- Closes the rear half of a pitched roof over a machine's tank and water hoses, and sheds rain and wash water to the back.
- Nothing is mounted on it.
- It slopes 15 degrees down from the ridge. Datum: the middle of the ridge, with v down the slope.
- The roof's front half falls at the same angle on the other side, and its top edge lies 7 mm down from the ridge.
- Two upright supports carry it. Their inner faces are 442 mm apart, and each has two M5 bolts at v 85 and 185, 13 mm below the tray's top surface.
- Hoses 8 mm thick pass underneath and leave to the rear below its edge.
- It must lift off for work on the hoses. Hands meet its edges.
- Outdoors, 0 to 50 °C; 60 needed a year.

With nothing to carry, this can be a light cover: 1.5 mm 5052 sheet, laser-cut and bent, with its edges broken for the hands that lift it off.

The sides fold down to lie between the supports, 442 mm over their outer faces. They are 22 mm deep, which leaves 9 mm below the bolts' centres. Four 5.5 mm holes are all that it needs, and the top has none, so no water gets through the sheet.

The rear edge and the two cut-off corners fold down as well. They keep the thin free edge straight, and water drips from them instead of running back under the sheet. They are 36 mm deep. The edge at the ridge stays plain. Every flange ends 1.5 mm short of its corner, so the bends can be folded one by one without tearing.

The top sheet runs on past the ridge, up its own slope to v -12. If it stopped at v 7, level with the front half's edge, a slot 13.5 mm wide would stay open between the two, and rain would fall through it on the tank and hoses. The sheet laps over the front half's edge by 5 mm and clears it by 2 mm, so the tray still lifts straight off. The lap is 440 mm wide, 1 mm clear of each support, and the side folds start 1.5 mm below it, at v 8.5.

The part in CadQuery (millimetres):

```python
"""Rear tray."""

import cadquery as cq
from math import sqrt

CLEAR = {3: 3.4, 4: 4.5, 5: 5.5, 6: 6.6, 8: 8.5}
DECK_T = 2
TRAY_T = 1.5
DECK_R = 2
RELIEF = 1.5
SADDLE_X = 221
DECK_SIDE = SADDLE_X - DECK_T - DECK_R
REAR_HALF, REAR_FLANGES = [(DECK_SIDE, 7), (DECK_SIDE, 207), (146, 272)], (22, 36, 36)
DECK_BOLTS, DECK_BOLT_Z = (85, 185), -13
LAP_TOP, LAP_PLAY = -12, 1  # the top sheet runs on past the ridge to here, and clears each support


def both_halves(half):
    return [*half, *[(-a, b) for a, b in reversed(half)]]


def flanges(half, depths):
    """Each folded edge of a deck: its two ends and its depth. The edge at the ridge stays plain."""
    corners = both_halves(half)
    for a, b, depth in zip(corners, corners[1:], (*depths, *depths[-2::-1])):
        along = (cq.Vector(*b) - cq.Vector(*a)).normalized()
        yield cq.Vector(*a) + along * RELIEF, cq.Vector(*b) - along * RELIEF, depth


def deck(half, depths, t):
    out = DECK_R + DECK_T
    inner = out - t
    mid = sqrt(0.5)
    sheet = cq.Workplane("XY").polyline(both_halves(half)).close().extrude(-t)
    for a, b, depth in flanges(half, depths):
        along = (b - a).normalized()
        flange = (
            cq.Workplane(cq.Plane(origin=b, xDir=cq.Vector(along.y, -along.x, 0), normal=along * -1))
            .moveTo(0, 0)
            .threePointArc((out * mid, out * mid - out), (out, -out))
            .lineTo(out, -depth)
            .lineTo(inner, -depth)
            .lineTo(inner, -out)
            .threePointArc((inner * mid, inner * mid - out), (0, -t))
            .close()
            .extrude((b - a).Length)
        )
        sheet = sheet.union(flange)
    bolts = (
        cq.Workplane("YZ")
        .pushPoints([(v, DECK_BOLT_Z) for v in DECK_BOLTS])
        .circle(CLEAR[5] / 2)
        .extrude(1.5 * SADDLE_X, both=True)
    )
    return sheet.cut(bolts)


def make_rear_tray():
    """Its plain edge laps over the front half's."""
    lap = (
        cq.Workplane("XY")
        .center(0, (REAR_HALF[0][1] + LAP_TOP) / 2)
        .rect(2 * (SADDLE_X - LAP_PLAY), REAR_HALF[0][1] - LAP_TOP)
        .extrude(-TRAY_T)
    )
    return deck(REAR_HALF, REAR_FLANGES, TRAY_T).union(lap)


result = make_rear_tray()
```
